Below the blades of a vacuum pump, a ball bearing floats in rubber rings. Your part closes its housing from underneath and carries the rubber ring that presses the bearing upward.

The datum is a flat shoulder in the pump's base, facing down, outside a 21 mm bore. Below the shoulder, the base has a 1.6 mm relief and then an M24 x 1 thread down to 7 mm. The bearing's outer ring, 16 mm across, ends 0.3 mm above the datum. The rubber ring, 13 mm bore and 1.5 mm cord, bears on it and should be squeezed by about 20%, the same in every pump.

A conical nut on the shaft, up to 8.4 mm across, is fitted later from below, through your part, and spins there at 90,000 rpm. An oil cup starts 7.3 mm below the datum.

Expect oil mist and 0.1 mbar. The shop assembles by hand, 3,000 pumps a year.

The squeeze must not depend on how hard someone tightens, so the disc screws up against the shoulder and stops there. A recess 0.9 mm deep in its top then leaves the rubber 0.9 + 0.3 = 1.2 mm, a squeeze of 20% on 1.5 mm cord. At 16.4 mm across, the recess keeps the 16 mm ring centred.

The disc is 6.8 mm thick. That gives five turns in the M24 x 1 thread and stays 0.5 mm clear of the oil cup.

An 11 mm bore lets the conical nut through and leaves 1.3 mm round its widest part.

The disc sits deep in the base, where a spanner can't reach its edge. Two blind holes in the underside, 2.5 mm across on a 17 mm circle, take a pin spanner.

It is turned from stainless 304 bar and then drilled. The steel needs no coating in oil mist and vacuum.

The model, in build123d:

```python
"""Clamp disc. z = 0 is its underside; its top, at z = 6.8, meets the shoulder in the base."""

from collections import namedtuple
from build123d import *

Thread = namedtuple("Thread", "d pitch angle", defaults=[60])
M24F = Thread(24, 1)


def section(*corners, foot=0):
    """Half section of a round piece from corners (diameter, height[, chamfer]): out, up the outside, down the inside."""
    spots = [Vector(d / 2, z - foot) for d, z, *_ in corners]
    points = []
    for k, (spot, corner) in enumerate(zip(spots, corners)):
        neighbours = spots[k - 1], spots[(k + 1) % len(spots)]
        points += [spot + (n - spot).normalized() * corner[2] for n in neighbours] if any(corner[2:]) else [spot]
    return [(round(p.X, 4), round(p.Y, 4)) for p in points]


DISC_H = 6.8
DISC_BORE = 11
THRUST_RECESS_D = 16.4
THRUST_RECESS_H = 0.9
PIN_HOLE_D, PIN_HOLE_DEPTH, PIN_CIRCLE = 2.5, 2.5, 17
BODY_D = 91
DISC = section(
    (DISC_BORE, 0), (M24F.d, 0), (M24F.d, DISC_H, 0.6), (THRUST_RECESS_D, DISC_H),
    (THRUST_RECESS_D, DISC_H - THRUST_RECESS_H), (DISC_BORE, DISC_H - THRUST_RECESS_H))
PIN_SPOTS = PolarLocations(PIN_CIRCLE / 2, 2).locations
UP = (Align.CENTER, Align.CENTER, Align.MIN)


def turned(half_section, *grooves):
    """A half section revolved about z, less its outside grooves."""
    with BuildPart() as part:
        with BuildSketch(Plane.XZ):
            Polygon(*half_section, align=None)
            for groove in grooves:
                with Locations((groove.root / 2, groove.z)):
                    Rectangle(BODY_D, groove.width, align=Align.MIN, mode=Mode.SUBTRACT)
        revolve(axis=Axis.Z)
    return part.part


with BuildPart() as disc:
    add(turned(DISC))
    with Locations(PIN_SPOTS):
        Cylinder(PIN_HOLE_D / 2, PIN_HOLE_DEPTH, align=UP, mode=Mode.SUBTRACT)

result = disc.part
```
